Between the steel core of a toroidal transformer and its first winding we need insulation, for 3,000 transformers a year.

The core is a ring of 200 mm outside, 120 mm inside and 80 mm height, with sharp edges. Enamelled aluminium wire, 3.55 mm thick, is pulled tight round it in 153 turns, and carries up to 175 V against neutral. The wire must not be kinked at the edges, nor its enamel cut. It should bend on a radius of about its own thickness. The turns leave one gap 7 mm wide on the outside of the ring, between the first and the last.

The windings leave room for an insulated ring up to 202 mm across and 88 mm high, with an eye of at least 118 mm. Materials must be of class F, as the winding can reach 130 °C. The transformer works day and night for ten years.

The voltage is low, so the wire's bend over the core's edges decides the shape. I lay class F aramid pressboard on the core in four pieces: a strip round each wall, and on each face a ring with rounded edges. Tape wound through the eye would crowd there to 200/120 = 1.67 times its thickness on the outer wall: 0.8 mm outside would make 1.33 mm inside, and leave an eye of only 117.3 mm. The inner strip's ends overlap in a scarf, as wire covers them. Varnish then bonds the board to core and wire.

On the inner and outer walls 0.8 mm is enough to part wire from steel, and it saves room in the eye. The faces get 3 mm, so that the edges can be rounded to 3.5 mm, about the wire's own thickness. At the core's sharp corner 0.75 mm of board is still left under that curve. With only 1 mm on the faces, the same radius would cut into the steel's corner and the wire would lie on it.

The insulated ring measures 201.6 mm outside, 118.4 mm inside and 86 mm high, which keeps within the room for it. The seam on the outer wall, 0.3 mm wide and drawn over 70 mm of the strip's 80 mm height, goes in the gap between the first and last turns, so no wire presses into it.

The model, in CadQuery:

```python
"""Core insulation."""

import cadquery as cq

CORE_OD, CORE_ID, CORE_H = 200, 120, 80
CORE_BOARD, CORE_CAP, CORE_CAP_R = 0.8, 3, 3.5  # pressboard on its sides and faces; the wire bends over the rounded edges
WINDING_H = 114
END_GAP_H = 70
END_ANGLE = 195
END_STAGGER = 5
SEAM = 0.3
TAPE = 1
SEAT_WALL = 3
TOROID_MID = SEAT_WALL + TAPE + WINDING_H / 2


def ring(outer, inner, high, at=0):
    return (
        cq.Workplane("XY", origin=(0, 0, at - high / 2))
        .circle(outer / 2)
        .circle(inner / 2)
        .extrude(high)
    )


under = ring(CORE_OD, CORE_ID, CORE_H, at=TOROID_MID)
middle = TOROID_MID
high = END_GAP_H
gap = SEAM
angle = END_ANGLE + END_STAGGER

inside = (CORE_OD + CORE_ID) / 4
slit = (
    cq.Workplane("XY")
    .box(inside, gap, high, centered=(False, True, True))
    .translate((inside, 0, middle))
    .rotate((0, 0, 0), (0, 0, 1), angle)
)

result = (
    ring(CORE_OD + 2 * CORE_BOARD, CORE_ID - 2 * CORE_BOARD, CORE_H + 2 * CORE_CAP, at=TOROID_MID)
    .edges("%CIRCLE")
    .fillet(CORE_CAP_R)
    .cut(under)
    .cut(slit)
)
```
